Design the seal under the filler collar of a 200 L spray tank. It keeps splashing mix in and rain out; there is no pressure.

The tank's top is 1.5 mm sheet with a round opening of 360 mm. The collar is a plastic ring with a flange of 442 mm outside and 340 mm inside. Eight M6 studs stand on a 424 mm circle, the first 22.5° from the machine's cross axis. On each stud sits a steel spacer, 10 mm across and 3 mm long, so the nuts can't bend the flange. That fixes the gap at 3 mm.

Neither face is machined: the sheet is welded and a little wavy. The mix contains copper or sulphur. 150 a year.

A wavy sheet under a plastic flange calls for something soft and thick. Closed-cell EPDM foam, 4.5 mm thick, is squeezed to the spacers' 3 mm, a third of its thickness, and so still touches where the sheet dips. EPDM withstands copper, sulphur and weather; copper would age natural rubber. Solid rubber would need far more force than eight M6 studs through a plastic flange should give.

The ring is 444 mm outside, 1 mm beyond the flange all round. Its inside is 364 mm, which keeps it 2 mm back from the opening's edge, out of the way of the filler.

Eight 10 mm holes fit round the spacers and hold the ring in place while the collar goes on. Inside them, 25 mm of unbroken foam does the sealing, so mix can't reach the studs. A simple steel-rule die cuts outline and holes in one stroke.

CAD program (build123d, mm):

```python
"""Collar gasket."""

import math
from build123d import *

X, Y, Z = Vector(1, 0, 0), Vector(0, 1, 0), Vector(0, 0, 1)
UP = (Align.CENTER, Align.CENTER, Align.MIN)
CUT = Mode.SUBTRACT
FOAM = 4.5
FOAM_SPACER = (6.2, 10)
COLLAR_PCD = 424
FILLER_D = 360


def spot(at, axis, toward=None):
    """A place whose z points along axis."""
    axis = Vector(axis).normalized()
    toward = Vector(toward) if toward is not None else (Y if abs(axis.X) > 0.9 else X)
    return Plane(at, toward - axis * toward.dot(axis), axis).location


def polar(d, count, start=45):
    return [(d / 2 * math.cos(a), d / 2 * math.sin(a)) for a in (math.radians(start + 360 * k / count) for k in range(count))]


def pierce(d, points, axis=Z, reach=8):
    """Round holes that reach as far to each side of their points."""
    with Locations(*[spot(p, axis) for p in points]):
        Cylinder(d / 2, 2 * reach, mode=CUT)


COLLAR_SCREWS = polar(COLLAR_PCD, 8, 22.5)

with BuildPart() as gasket:
    Cylinder(COLLAR_PCD / 2 + 10, FOAM, align=UP)
    pierce(FILLER_D + 4, [(0, 0)])
    pierce(FOAM_SPACER[1], COLLAR_SCREWS)

result = gasket.part
```
